A roller-deck vehicle of up to 300 kg is lifted by crane from four points between its rollers. Design the piece that takes the eye bolt at each point.

All heights are from the floor.

- It stands on a steel cross bar whose top is at 363 mm. The bar's edge is only 14 mm from the piece's axis on one side.
- It passes a 34 mm hole in a 3 mm deck plate lying on that bar.
- The rollers on either side are 50 mm in diameter, with axes at 405 mm and about 44 mm from the piece's axis.
- Loads roll over at 430 mm and must never touch it.
- The eye bolt is a DIN 580 M10, 45 mm across the eye, and must turn freely.
- Count on two points carrying everything: 1500 N up and 870 N sideways each, acting about 25 mm above the eye bolt's seat.

400 a year, used indoors.

Space between the rollers is 39 mm at axis height. A 30 mm round bar leaves over 4 mm on each side and 2 mm all round in the deck's hole.

The height follows from the eye. With the top at 412 mm the eye turns about 6 mm clear of the rollers, and the boss stays 18 mm under the load. That makes it 49 mm long.

S235 bar welds well to the cross bar. A 4 mm bevel at the foot narrows it to 22 mm, which keeps the foot on the cross bar near its edge and gives the weld a groove. The side pull acts 74 mm above that weld: 870 × 74 = 64 N m. With a 2.8 mm throat this is about 43 MPa. The upward pull adds 1500 / (π × 26 × 2.8) = 7 MPa. That makes about 50 MPa, well under the 235 MPa at which S235 yields.

The M10 thread is 20 mm deep and blind. Boss and thread are turned from bar, with a 1 mm chamfer at the top.

The model, in build123d:

```python
"""Lifting boss. Welded to the cross bar in its bevel. It reaches up through the deck, so that an eye bolt turns clear above the rollers. The origin is in the middle of its foot, 363 above the floor; z is up."""

from math import radians, tan
from build123d import *

SHELL_TOP = 366
DECK_T = 3
DECK_Z = SHELL_TOP - DECK_T
LIFT_D = 30
LIFT_TOP = 412
LIFT_THREAD_L = 20
LIFT_BEVEL = 4
CUT = Mode.SUBTRACT


def turned(*outline):
    """The half section (radius, z) of a piece that is revolved about Z."""
    with BuildSketch(Plane.XZ) as section:
        Polygon(*outline, align=None)
    return section.sketch


TAP_DRILL, TAP_RUN_OUT = {6: 5, 10: 8.5}, 5


def drilled_depth(d, thread_length):
    """Of a blind tapped hole, to the drill's point."""
    return thread_length + TAP_RUN_OUT + TAP_DRILL[d] / 2 * tan(radians(20))


def tapped_hole(d, thread_length):
    """The half section (radius, depth) of a blind tapped hole."""
    core = TAP_DRILL[d] / 2
    return [(0, 0), (d / 2, 0), (d / 2, thread_length), (core, thread_length), (core, thread_length + TAP_RUN_OUT), (0, drilled_depth(d, thread_length))]


LIFT_L = LIFT_TOP - DECK_Z

r = LIFT_D / 2
with BuildPart() as boss:
    revolve(turned((0, 0), (r - LIFT_BEVEL, 0), (r, LIFT_BEVEL), (r, LIFT_L - 1), (r - 1, LIFT_L), (0, LIFT_L)), Axis.Z)
    revolve(turned(*[(x, LIFT_L - z) for x, z in tapped_hole(10, LIFT_THREAD_L)]), Axis.Z, mode=CUT)

result = boss.part
```
